Front top cover for a drone's wing nacelle, over a tilting motor mount. A technician lifts it off to reach the pivot pins and the tilt servo's side screws.
- Datum: centre of the tilt axis; x along the axis, y aft, z up, mm.
- Pivot pin heads are 5.6 across, on the axis, and end at x ±20.5.
- The motor mount swings 100° upward. Its rear face, 41 across, stays 29 from the axis; four domed screw heads, 1.7 high, stand on it on a 25 circle. Its arms fill x ±9.
- Fixed fork: x ±22.5 up to z 11, narrowing to ±21.5 at its top, z 14; y 8 to 64. Its cheeks reach forward round the axis to y −7.5, within x ±19. Behind, a socket 21 across runs on to y 86, its top at z 14.5, and holds a tube that runs aft. A stop at negative x reaches z 19 at y 8 to 20, in both nacelles.
- Gears at x 9 to 13.5: 38 across on the axis, 22 across at y 28.
- A pad, 9 across, faces up at x 0, y 74, z 16.5, with a 6 × 3 magnet set flush in it.
- The nacelle behind starts at y 96, 52 wide, with its crown at z 27.
- Needed: 1,000 a year, one shape for both sides. Rain and grit.

The cover only keeps weather off and smooths the flow, so it is moulded foam, parted at its widest line.

The seam lies at z −4. The pin heads reach down to z −2.8, so with the cover off a driver meets them squarely from the side. The nose is rounded to 27 mm about the tilt axis, 2 mm inside the sweep of the motor mount's face and 1.3 mm inside that of its screw heads, and a slot 21 mm wide lets the arms through with 1.5 mm each side.

The crown is cut flat at z 23.7 from the slot's end, y 10.5, to y 28, where the flat ends in a step 1.6 mm high. At 100° the mount's rim comes down to z 25.0 at y 25 and clears the flat by 1.3 mm. An uncut crown would stand at z 25.2 there, and the rim would press 0.2 mm into the foam.

Aft of y 82 the wall is 4.5 mm. Ahead of that the foam is solid down to the parts below it: 9 to 12 mm over the fork, 4.6 to 6 mm over its stop, and about 4 mm at the least over the large gear. Beside the fork it thins to between 3 and 4 mm, because the outside stays 53 mm wide to meet the nacelle. The hollow for the stop is cut on both sides, so the cover is symmetric.

A 6 × 3 mm magnet sits above the pad, bonded into the foam with the pole down that attracts the pad's magnet. The rear edge stops 0.2 mm short of the nacelle, so it does not bind.

The part in CadQuery (millimetres):

```python
"""Nacelle cover."""

import math
import cadquery as cq

ALL = (-1500, 1500)
SNUG = 0.1
NACELLE_WALL = 4.5
MAGNET_D = (10, 6)
MAGNET_T = 3
NACELLE = [(-30, 23, -21, 21, 0, 2.6, 2.6), (0, 26.5, -24.5, 24.5, 0, 3.3, 3.3), (62, 26.5, -25, 26, 0, 3.3, 3.3), (95, 26, -25, 27, 0, 2.6, 2.6), (185, 26, -22, 27, 0, 2.3, 2.3),
           (275, 22, -18, 24, 0, 2.1, 2.1), (334, 15, -12, 17, 0, 2, 2), (356, 9, -7, 10, 0, 2, 2), (362, 1, -1, 1, 0, 2, 2)]
NOSE_R, NOTCH_X, NOTCH_Y, POD_ROWS = 27, 10.5, 10.5, 22
COVER_Z = -4
NACELLE_COVER_Y = 96
CROWN_Y, CROWN_Z = (NOTCH_Y, 28), 23.7  # flat in the crown, under the motor mount's rim
NACELLE_MAGNET = (0, 74, 16.5)
EAR_X = (4.5, 9)
TAB_END = -12
NOTCH_END = TAB_END + 2
MODULE = 1
CRADLE_TEETH = 36
SERVO_TEETH = 20
GEAR_W = 4.5
GEAR_GAP = MODULE * (CRADLE_TEETH + SERVO_TEETH) / 2
CRADLE_GEAR_D, SERVO_GEAR_D = MODULE * (CRADLE_TEETH + 2), MODULE * (SERVO_TEETH + 2)
CHEEK_X = (15.1, 19)
PIN_HEAD = 1.5
FORK_X, FORK_Y, FORK_Z, SOCKET_L, GUSSET_END = -21.3, (12, 64), (-9.2, 8), 22, 78
FORK_WALL = [(20.5, -15), (22.5, -9), (22.5, 11), (21.5, 14)]  # x, z: outside of the front fork's side walls
FORK_WALL_Y = 8
FORK_SOCKET_D = 21
STOP_Y, STOP = (FORK_WALL_Y, 19.8), [(-21.5, 8), (-21.5, 14), (-17, 17), (-11, 19), (-4.5, 19), (-4.5, 8)]


def span(half, mid=0):
    return mid - half, mid + half


def slab(x, y, z):
    (x0, x1), (y0, y1), (z0, z1) = x, y, z
    return cq.Workplane("XY").box(x1 - x0, y1 - y0, z1 - z0, centered=False).translate((x0, y0, z0))


def prism(axis, reach, corners):
    """A polygon in the other two coordinates, extruded along y or z."""
    if axis == "y":
        plane = cq.Workplane("XZ", origin=(0, reach[1], 0))
    else:
        plane = cq.Workplane("XY", origin=(0, 0, reach[0]))
    return plane.polyline(corners).close().extrude(reach[1] - reach[0])


def magnet_seat(at, d=MAGNET_D[1]):
    return cq.Workplane("XY", origin=at).circle((d + SNUG) / 2).extrude(MAGNET_T)


def row_at(rows, knots, s):
    """The row at s, on curves through the given rows that never overshoot them."""
    rates = [[(v - u) / (t1 - t0) for u, v in zip(a, b)] for a, b, t0, t1 in zip(rows, rows[1:], knots, knots[1:])]
    slopes = [rates[0], *([2 * p * q / (p + q) if p * q > 0 else 0 for p, q in zip(a, b)] for a, b in zip(rates, rates[1:])), rates[-1]]
    k = min(max(sum(t <= s for t in knots) - 1, 0), len(rows) - 2)
    h = knots[k + 1] - knots[k]
    t = (s - knots[k]) / h
    return [(1 + 2 * t) * (1 - t) ** 2 * a + t * (1 - t) ** 2 * h * p + t * t * (3 - 2 * t) * b + t * t * (t - 1) * h * q
            for a, b, p, q in zip(rows[k], rows[k + 1], slopes[k], slopes[k + 1])]


def faired(rows, count):
    """Rows that lie closer toward both ends, where the outline turns most."""
    knots = [0]
    for a, b in zip(rows, rows[1:]):
        knots.append(knots[-1] + math.hypot(b[0] - a[0], max(abs(v - u) for u, v in zip(a[1:4], b[1:4]))))
    return [row_at(rows, knots, knots[-1] * (1 - math.cos(math.pi * k / (count - 1))) / 2) for k in range(count)]


def ring(y, half, bottom, top, mid, above, below):
    """24 points round a section, from its widest line."""
    points = []
    for k in range(24):
        c, s = math.cos(k * math.pi / 12), math.sin(k * math.pi / 12)
        n, high = (above, top - mid) if s > 0 else (below, mid - bottom)
        r = (abs(c) ** n + abs(s) ** n) ** (-1 / n)
        points.append(cq.Vector(half * r * c, y, mid + high * r * s))
    return points


def inset(rows, wall):
    return [(y, half - wall, bottom + wall, top - wall, *rest) for y, half, bottom, top, *rest in rows]


def body(rows, count):
    rings = [ring(*r) for r in faired(rows, count)]
    wires = [cq.Wire.assembleEdges([cq.Edge.makeSpline(p[16:] + p[:16], periodic=True, parameters=list(range(25)))]) for p in rings]
    return cq.Workplane(obj=cq.Solid.makeLoft(wires))


def pod_trim():
    nose = cq.Workplane("YZ").circle(NOSE_R).extrude(40, both=True)
    return cq.Workplane("YZ").center(-25, 0).rect(40, 80).extrude(40, both=True).cut(nose)


def pod(rows):
    """The nacelle's outside, its nose rounded about the tilt axis."""
    return body(rows, POD_ROWS).cut(pod_trim())


def unit_room():
    """Room for fork, gears and servo, and the notch in which the motor mount's arms swing."""
    gears = EAR_X[1] + GEAR_W + 0.7
    return (
        slab(span(0.1 - FORK_X), (FORK_Y[0] - 1, FORK_Y[1] + 0.1), FORK_Z)
        .union(prism("z", FORK_Z, [(FORK_X - 0.1, FORK_Y[1]), (0.1 - FORK_X, FORK_Y[1]), (15, GUSSET_END + 9), (-15, GUSSET_END + 9)]))
        .union(slab(span(CHEEK_X[1] + PIN_HEAD + 0.4), (-8, FORK_Y[0]), FORK_Z))
        .union(cq.Workplane("YZ").circle((CRADLE_GEAR_D + 1.2) / 2).extrude(gears, both=True))
        .union(
            cq.Workplane("YZ")
            .center(GEAR_GAP / 2, 0)
            .slot2D(GEAR_GAP + SERVO_GEAR_D + 2, SERVO_GEAR_D + 2)
            .extrude(gears, both=True)
        )
        .union(slab(span(NOTCH_X), (-40, NOTCH_Y), (0, 40)))
        .union(slab(span(NOTCH_X), (-40, NOTCH_END), (-40, 0)))
    )


def fork_walls(play=0):
    """The front fork's outside, from its cheeks to the beam's socket."""
    side, rear = [(x + play, z + math.copysign(play, z)) for x, z in FORK_WALL], FORK_Y[1] + play
    walls = prism("y", (FORK_WALL_Y - play, rear), side + [(-x, z) for x, z in side[::-1]])
    plan = [(side[-1][0], rear), (FORK_SOCKET_D / 2 - 1 + play, rear + SOCKET_L - 4)]
    return walls.union(prism("z", (FORK_Z[0], side[-1][1]), plan + [(-x, y) for x, y in plan[::-1]]))


def front_unit_room():
    return unit_room().union(fork_walls(SNUG))


def cover_zone(end):
    """Its seam lies below the tilt axis, so that a driver reaches pivot pins and servo screws."""
    return slab(span(30), (-40, end), (COVER_Z, 40))


def nacelle_cover_outside():
    return (
        pod(NACELLE)
        .intersect(cover_zone(NACELLE_COVER_Y - 0.2))
        .cut(slab(ALL, CROWN_Y, (CROWN_Z, 40)))  # the rim comes down here at the end of its swing
    )


def nacelle_cover_rooms():
    arch = [(x - 0.1, z + 0.1) for x, z in STOP[1:4]]
    return (
        body(inset(NACELLE[2:6], NACELLE_WALL), 8)
        .intersect(slab(ALL, (FORK_Y[1] + SOCKET_L - 4, NACELLE_COVER_Y + 5), ALL))
        .union(front_unit_room())
        .union(magnet_seat(NACELLE_MAGNET))
        .union(slab(span(FORK_SOCKET_D / 2), (FORK_Y[1] - 4, FORK_Y[1] + SOCKET_L), (0, NACELLE_MAGNET[2])))
        .union(prism("y", (STOP_Y[0] - SNUG, STOP_Y[1] + 0.2), arch + [(-x, z) for x, z in arch[::-1]]))
    )


outside = nacelle_cover_outside()
rooms = nacelle_cover_rooms()

result = outside.cut(rooms)
```
